Two upright roller axles hang from a cross-piece over a paint trough. The operator slides them in and out to suit the board's width. Distances are from the trough's middle.

1. The cross-piece rests on two M4 threaded inserts at 143.5 mm, one on each side flange.
2. Each axle has an M6 thread and must stand anywhere from 35 to 114 mm. At 114 mm it needs a positive stop, or its roller rubs the wall.
3. A knob with a 16 mm face above and a nut 10 mm across flats below clamp each axle.
4. For washing, an axle comes out with its knob and nuts still on it.
5. A hand may lean on either knob with 100 N, at any setting.
6. Paint splashes it.
7. 1,000 a year.

Flat steel with two slots meets the first three needs. The slots are 6.5 mm wide and run from 32 to 117 mm, so a 6 mm thread stops at exactly 35 and 114. The nut still bears on 1.75 mm each side.

To let an axle out sideways, each slot opens to one edge at its inner end. That opening is the weak place: of the 25 mm width, one strip of 9.25 mm is left. A hand on a knob at 35 mm gives 100 x 108.5 x 178.5 / 287 = 6,750 N·mm there. A 3 mm plate would reach 486 MPa. At 4 mm it is 273 MPa, which S355 carries with a factor of 1.3.

Laser cutting suits the outline and needs no tool. The slots are wider than the plate is thick, their inside corners have 1.5 mm radii, and the outer corners are rounded to 8 mm for the hands. Tumbling takes off the burr before zinc plating.

The model, in OpenSCAD:

```openscad
// Bridge.

$fn = 96;

WIDTH = 300;
SHEET = 1.5;
FLANGE = 13;
INSIDE_X = WIDTH / 2 - SHEET;
M6 = 6;
M4_CLEAR = 4.5;
CORE_D = 41;
SIDE_PILE = 13;
SIDE_ROLLER_D = CORE_D + 2 * SIDE_PILE;
BRIDGE_L = WIDTH;
BRIDGE_W = 25;
BRIDGE_R = 8;
BRIDGE_T = 4;
BRIDGE_SCREW_X = (WIDTH - FLANGE) / 2;
SLOT_IN = 32;
SLOT_W = 6.5;
SLOT_R = 1.5;
SLOT_OUT = INSIDE_X - 1 - (SIDE_ROLLER_D - M6) / 2;  // a little short, to stop the pile 1 off the wall
SIDES = [-1, 1];
eps = 0.01;

module slot() {
    offset(r = SLOT_R) offset(delta = -SLOT_R) {
        translate([SLOT_IN, -SLOT_W / 2])
            square([SLOT_OUT - SLOT_IN, SLOT_W]);
        // the slots open to the far edge
        translate([SLOT_IN, 0])
            square([SLOT_W, BRIDGE_W]);
    }
    // rounds the inner corner of the opening
    translate([SLOT_IN - SLOT_R, BRIDGE_W / 2 - SLOT_R])
        difference() {
            square(SLOT_R + eps);
            circle(r = SLOT_R);
        }
}

module bridge() {
    linear_extrude(BRIDGE_T)
        difference() {
            offset(r = BRIDGE_R)
                square([BRIDGE_L - 2 * BRIDGE_R, BRIDGE_W - 2 * BRIDGE_R], center = true);
            slot();
            mirror([1, 0]) slot();
            for (s = SIDES)
                translate([s * BRIDGE_SCREW_X, 0])
                    circle(d = M4_CLEAR);
        }
}

bridge();
```
